The carrier is the inner plate on which a gripper's drive is built and run before it is covered; 1,000 are needed a year. From its underside, centre line and the housing's rear face (station 0), it holds a gearbox 12 mm wide and 10 high, axis 6.7 up, that may slide but not turn under 98 N mm; a thrust plate at 27.9 pushing back with 150 N; 2 m6 finger pivots 10 off centre at 19.3; a sliding 3.47 mm bush on the axis near 47; a nut whose 2.85 mm keel reaches 6 below the axis and whose front travels to 40.2; and 2 mm link pins that sweep from 3.9 to 12.1 off centre near 44.7. A circuit board lies 12.2 up on M2 screws 8.4 off centre at 25.3, cover screws pass 8.75 off centre at 35.3, and the housing leaves 11.2 each side, with side openings at 15 to 22.2 and 41.2 to 48.2.

Everything here must line up with one axis, so I mill the carrier from a single piece of 6061-T6.

Two jaws 12.1 mm apart key the gearbox and let it slide. Their front faces take the thrust plate, and their tops, at 12.2 mm, take the board's screws. The floor is 1.3 mm thick, but 1.9 mm at the rear, where the pivot dowels are pressed in. A groove 3 mm wide and 0.7 deep guides the keel.

At the front a pillar with a 3.5 mm bore guides the bush. A rib behind it is a solid stop, 0.5 mm beyond the nut's normal travel. The link pins swing out past the housing's side, so the floor ends in two ears, 33.5 mm over both, with shallow grooves in which the pins stand.

The part in CadQuery (millimetres):

```python
"""Carrier."""

from math import acos, asin, cos, degrees, radians, sin, sqrt, tan
import cadquery as cq

CORNER_R = 2
COVER_T = 1.52  # stock sheet of 0.06 inch
SPUR_WINDOW = 44.7
SCREW_X = 8.75
FRONT_SCREW = 35.3
M2_CLEAR = 2.4
M2_CORE = 1.6
LEAD_IN = 0.3
PIN_D = 2
PIVOT_SEAT = 2.5  # from the pivot to the front and rear edges of its tab
DRILL_SINK = 118  # a drill's point; it also makes the lead-ins beside a tall wall
PIVOT, PIVOT_X = 19.3, 10
OPEN = 18.4
FINGER_H = 9.6
BLEND = 1  # the jaws' outer front corners
SPUR_R = 25.8
SPUR_PIN_X = 3.9
LINK_L = 11.6  # between the pins
NUT_PIN_X = 3.6
NUT_FRONT = 3.1
OVERRUN = 0.5  # from the open position to the solid stop
FLOOR_T = 1.3
EAR_W, EAR_X = 6.3, 13.6  # to the centre of the round end
TRACK_W, TRACK_X, TRACK_DEEP = 3.6, 14, 0.3  # the spurs' pins stand in these grooves, which follow them out of the housing
KEEL_GROOVE, GROOVE_DEEP, GROOVE_R = 3, 0.7, 1.25
FLOOR_X, TAB_X, WAIST_X, RELIEF_R = 10.9, 12.3, 9, 1.7
DECK_T = 1.9  # the thick rear of the floor, which holds the pivots and on which the fingers stand
CRADLE_W, CRADLE_REAR, FORK_AT = 12.1, 22.5, 27.9  # two jaws key the gearbox; the fork bears on their front faces
BOARD_POST_X, BOARD_POST, BOARD_POST_R = 8.4, 25.3, 2.1  # the board's screws go into the jaws
BOARD_THREAD = 4
BOARD_DRILL = 4.8
PILLAR_W, PILLAR_T, PILLAR_UP, PILLAR_BORE = 6, 1.3, 3.2, 3.5  # it guides the bush
STOP_W, STOP_DOWN, SMALL_R = 2.9, 2.4, 0.5  # the rib behind the pillar is the nut's stop
MOTOR_H = 10
FORK_T = 1.52
INSULATOR_T = 0.5
AXIS_Z = COVER_T + DECK_T + FINGER_H / 2
BED_Z = AXIS_Z - MOTOR_H / 2
BOARD_Z = AXIS_Z + MOTOR_H / 2 + INSULATOR_T
CARRIER_FRONT = SPUR_WINDOW + EAR_W / 2
SPUR_ANGLE = degrees(asin((PIVOT_X - SPUR_PIN_X) / SPUR_R))


def spur_pin(angle):
    """Distance from the centre line and station of the spur's pin, with the finger opened by angle."""
    return PIVOT_X + SPUR_R * sin(radians(angle - SPUR_ANGLE)), PIVOT + SPUR_R * cos(radians(angle - SPUR_ANGLE))


def nut_station(angle):
    x, station = spur_pin(angle)
    return station - sqrt(LINK_L**2 - (x - NUT_PIN_X) ** 2)


NUT_OPEN = nut_station(OPEN)
STOP_AT = NUT_OPEN + NUT_FRONT + OVERRUN


def rounded(corners):
    """An outline through corners (x, y, radius)."""
    bends = []
    for k, (x, y, r) in enumerate(corners):
        here = cq.Vector(x, y)
        back, on = ((cq.Vector(*corners[j % len(corners)][:2]) - here).normalized() for j in (k - 1, k + 1))
        half = acos(back.dot(on)) / 2
        run = r / tan(half)
        bends.append((here + back * run, here + (back + on).normalized() * (r / sin(half) - r), here + on * run, r))
    at = bends[0][0]
    outline = cq.Workplane("XY").moveTo(at.x, at.y)
    for start, middle, end, r in bends:
        if (start - at).Length > 1e-6:
            outline = outline.lineTo(start.x, start.y)
        if r:
            outline = outline.threePointArc((middle.x, middle.y), (end.x, end.y))
        at = end
    return outline.close()


def symmetric(half):
    """An outline from the corners (x, station, radius) of its right half, listed from rear to front."""
    return rounded([(-x, -s, r) for x, s, r in half] + [(x, -s, r) for x, s, r in reversed(half)])


def pair(x, station):
    return [(-x, -station), (x, -station)]


def level(z):
    return cq.Workplane("XY", origin=(0, 0, z))


TAB_FRONT = PIVOT + PIVOT_SEAT
TAB = [(TAB_X, PIVOT - PIVOT_SEAT, CORNER_R), (TAB_X, TAB_FRONT - (TAB_X - FLOOR_X), CORNER_R), (FLOOR_X, TAB_FRONT, CORNER_R)]


def carrier_floor():
    ear_rear, ear_tip = CARRIER_FRONT - EAR_W, EAR_X + EAR_W / 2
    waist = ear_rear - 2 * RELIEF_R
    relief = [(FLOOR_X, waist, 0), (WAIST_X, waist, RELIEF_R), (WAIST_X, ear_rear, RELIEF_R)]
    return symmetric(TAB + relief + [(ear_tip, ear_rear, EAR_W / 2), (ear_tip, CARRIER_FRONT, EAR_W / 2)])


def carrier_deck():
    return symmetric(TAB + [(FLOOR_X, FORK_AT, 0)])


def carrier_jaws():
    """Both jaws of the cradle, before the motor's channel parts them"""
    end = BOARD_POST_X + BOARD_POST_R
    return symmetric([(end, CRADLE_REAR, CORNER_R), (end, FORK_AT, BLEND)])


def motor_channel():
    return symmetric([(CRADLE_W / 2, TAB[0][1] - CRADLE_W / 2, CRADLE_W / 3), (CRADLE_W / 2, FORK_AT + CRADLE_W / 2, CRADLE_W / 3)])


def carrier_pillar(rib):
    rear = CARRIER_FRONT - PILLAR_T
    stop = [(STOP_W / 2, STOP_AT, SMALL_R), (STOP_W / 2, rear, GROOVE_R)] if rib else []
    return symmetric(stop + [(PILLAR_W / 2, rear, 0), (PILLAR_W / 2, CARRIER_FRONT, SMALL_R)])


def pin_track(side):
    near, far, r = SPUR_PIN_X - TRACK_W / 2 + 0.3, TRACK_X + TRACK_W / 2, TRACK_W / 2
    return rounded([(side * x, y - SPUR_WINDOW, r) for x, y in ((near, -r), (far, -r), (far, r), (near, r))])


def keel_groove():
    return symmetric([(KEEL_GROOVE / 2, FORK_AT + FORK_T, GROOVE_R), (KEEL_GROOVE / 2, STOP_AT, GROOVE_R)])


top, axis = BOARD_Z - COVER_T, AXIS_Z - COVER_T
carrier = (
    carrier_floor().extrude(FLOOR_T)
    .union(carrier_deck().extrude(DECK_T))
    .union(carrier_jaws().extrude(top))
    .union(carrier_pillar(True).extrude(axis - STOP_DOWN))
    .union(carrier_pillar(False).extrude(axis + PILLAR_UP))
    .cut(motor_channel().extrude(top).translate((0, 0, BED_Z - COVER_T)))
)
for outline, depth in ((pin_track(-1), TRACK_DEEP), (pin_track(1), TRACK_DEEP), (keel_groove(), GROOVE_DEEP)):
    carrier = carrier.cut(outline.extrude(depth).translate((0, 0, FLOOR_T - depth)))

# 2 H7, the seat of an m6 dowel
carrier = carrier.copyWorkplane(level(DECK_T)).pushPoints(pair(PIVOT_X, PIVOT)).cskHole(PIN_D, PIN_D + 2 * LEAD_IN, DRILL_SINK)
carrier = carrier.copyWorkplane(level(FLOOR_T)).pushPoints(pair(SCREW_X, FRONT_SCREW)).hole(M2_CLEAR, FLOOR_T)
# M2 for the board
carrier = (
    carrier.copyWorkplane(level(top))
    .pushPoints(pair(BOARD_POST_X, BOARD_POST)).hole(2, BOARD_THREAD)
    .pushPoints(pair(BOARD_POST_X, BOARD_POST)).hole(M2_CORE, BOARD_DRILL)
)
# for the bush
carrier = (
    carrier.copyWorkplane(cq.Workplane("XZ", origin=(0, -CARRIER_FRONT, axis)))
    .pushPoints([(0, 0)]).hole(PILLAR_BORE, PILLAR_T)
)

result = carrier
```
